Please design the input gear of a 5:1 planetary in a wheel hub. It bolts to the rotor and turns round a fixed 15 mm axle.

Zero is the rotor's face, positive into the rotor. There you find six M3 threads at radius 20 and a 31.98 mm bore, in which a bearing's outer ring begins at +2 and must be held. The ring's face is free to touch outside 28.4 mm diameter; inside that, the bearing's seal lies 0.3 mm deeper. A circlip on the axle, 21.5 mm over its lugs, stands still between +1 and +2.

Three planets mesh with it: module 1, 20°, 44 teeth, centres at radius 33, faces from -28.5 to -13.5. The set's ring gear has 110 teeth. Peak torque is 16 N m in either direction, at up to 1,100 rpm, in grease. The planets are slid on from the free end.

A 33 mm centre distance in module 1 leaves 22 teeth here. Their root circle is 19.5 mm; with a 15.5 mm bore, 0.25 clear of the axle all round, the wall is 2 mm. Each planet takes 16 / 3 / 0.011 = 485 N, about 98 MPa at the tooth root, so I use 16MnCr5, hobbed and case-hardened.

The teeth are 16 mm wide, half a millimetre past the planets at each end, and their free end is chamfered to lead the planets in. A 19.4 mm neck lies just below the root circle, so a hob can run out, though the flange 10 mm away limits it to about 20 mm across. It meets the flange in a 1.5 mm radius.

The flange is 49 mm across and 3 thick, with countersunk holes. A ground spigot, 31.96 x 2 mm, centres the gear and holds the bearing's outer ring. Its 28 mm recess clears the circlip.

The part in CadQuery (millimetres):

```python
"""Sun gear. Zero is the rotor's face; only STEP_Z, GEAR_Z, BELL_Z and the bearings' heights count from the wheel's middle plane, 3.5 into the rotor."""

import math
import cadquery as cq

LEAD, SMALL_LEAD = 0.5, 0.3  # lead-in chamfers of seats and spigots
SLIP = 0.02  # play of a locating spigot or hub
BEARING_PRESS = 0.02
ROTOR_BEARING = (15, 32, 9, 20.4)  # 6002
SHIM = (15, 21, 0.5)
STEP_Z = 22  # the axle's shoulder, from which shim and bearings are stacked toward the rotor's face
MODULE, PRESSURE_ANGLE, BACKLASH = 1, 20, 0.06
SUN_TEETH = 22
GEAR_Z, GEAR_W = -24.5, 16  # sun and ring
SUN_BORE, SUN_NECK_D, SUN_NECK_ROUND = 15.5, 19.4, 1.5
SUN_FLANGE_D, SUN_FLANGE_T = 49, 3
SUN_SPIGOT_D, SUN_SPIGOT_H, SUN_RECESS_D = ROTOR_BEARING[1] - BEARING_PRESS - SLIP, 2, 28
SUN_SCREWS = 6
SUN_SCREW_R = 20
M3_CLEAR = 3.4
M3_HEAD = 6.72
SPACER_H = 5
UPPER_ROTOR_BEARING_Z = STEP_Z - SHIM[2] - ROTOR_BEARING[2]
LOWER_ROTOR_BEARING_Z = UPPER_ROTOR_BEARING_Z - SPACER_H - ROTOR_BEARING[2]
BELL_Z = LOWER_ROTOR_BEARING_Z - SUN_SPIGOT_H


def polar(r, angle):
    return r * math.cos(math.radians(angle)), r * math.sin(math.radians(angle))


def half_tooth(teeth, r, backlash):
    """Half the angle, in degrees, that an involute tooth fills at radius r."""
    alpha = math.radians(PRESSURE_ANGLE)
    roll = math.acos(min(1, MODULE * teeth / 2 * math.cos(alpha) / r))
    return math.degrees((math.pi / 2 - backlash / MODULE) / teeth + math.tan(alpha) - alpha - math.tan(roll) + roll)


def spur_outline(teeth, z):
    """An outer gear with a tooth on +x and round roots."""
    pitch_r, step = MODULE * teeth / 2, 360 / teeth
    radii = [pitch_r + MODULE * k for k in (-0.95, -0.5, 0, 0.5, 1)]
    flank = lambda at, side: [polar(r, at + side * half_tooth(teeth, r, BACKLASH)) for r in radii]
    gear = cq.Workplane("XY", origin=(0, 0, z)).moveTo(*flank(0, -1)[0])
    for at in [k * step for k in range(teeth)]:
        rising, falling = flank(at, -1), flank(at, 1)
        gear = (
            gear.spline(rising[1:], includeCurrent=True)
            .threePointArc(polar(radii[-1], at), falling[-1])
            .spline(falling[-2::-1], includeCurrent=True)
            .threePointArc(polar(pitch_r - 1.25 * MODULE, at + step / 2), flank(at + step, -1)[0])
        )
    return gear.close()


SUN_TEETH_Z = GEAR_Z - GEAR_W / 2 - BELL_Z  # the sun's free end, from its flange

spigot, flange, neck = SUN_SPIGOT_D / 2, SUN_FLANGE_D / 2, SUN_NECK_D / 2
tip, end = MODULE * (SUN_TEETH / 2 + 1), SUN_TEETH_Z

# leads the planets into mesh
lead_in = (
    cq.Workplane("XZ")
    .polyline([(tip - LEAD, end), (tip + LEAD, end), (tip + LEAD, end + 2 * LEAD)])
    .close()
    .revolve(360, (0, 0), (0, 1))
)
teeth = spur_outline(SUN_TEETH, end).extrude(GEAR_W).cut(lead_in)

body = (
    cq.Workplane("XZ")
    .moveTo(0, 0)
    .lineTo(SUN_RECESS_D / 2, 0)
    .lineTo(SUN_RECESS_D / 2, SUN_SPIGOT_H)
    .lineTo(spigot - SMALL_LEAD, SUN_SPIGOT_H)
    .lineTo(spigot, SUN_SPIGOT_H - SMALL_LEAD)
    .lineTo(spigot, 0)
    .lineTo(flange, 0)
    .lineTo(flange, -SUN_FLANGE_T)
    .lineTo(neck + SUN_NECK_ROUND, -SUN_FLANGE_T)
    .tangentArcPoint((neck, -SUN_FLANGE_T - SUN_NECK_ROUND), relative=False)
    .lineTo(neck, end + GEAR_W)
    .lineTo(0, end + GEAR_W)
    .close()
    .revolve(360, (0, 0), (0, 1))
)

flange_back = cq.Workplane(cq.Plane(origin=(0, 0, -SUN_FLANGE_T), xDir=(1, 0, 0), normal=(0, 0, -1)))
sun = (
    teeth.union(body)
    .faces(">Z")
    .workplane(origin=(0, 0, 0))
    .hole(SUN_BORE)
    .copyWorkplane(flange_back)
    .polarArray(SUN_SCREW_R, 0, 360, SUN_SCREWS)
    .cskHole(M3_CLEAR, M3_HEAD, 90, SUN_FLANGE_T)
)

result = sun
```
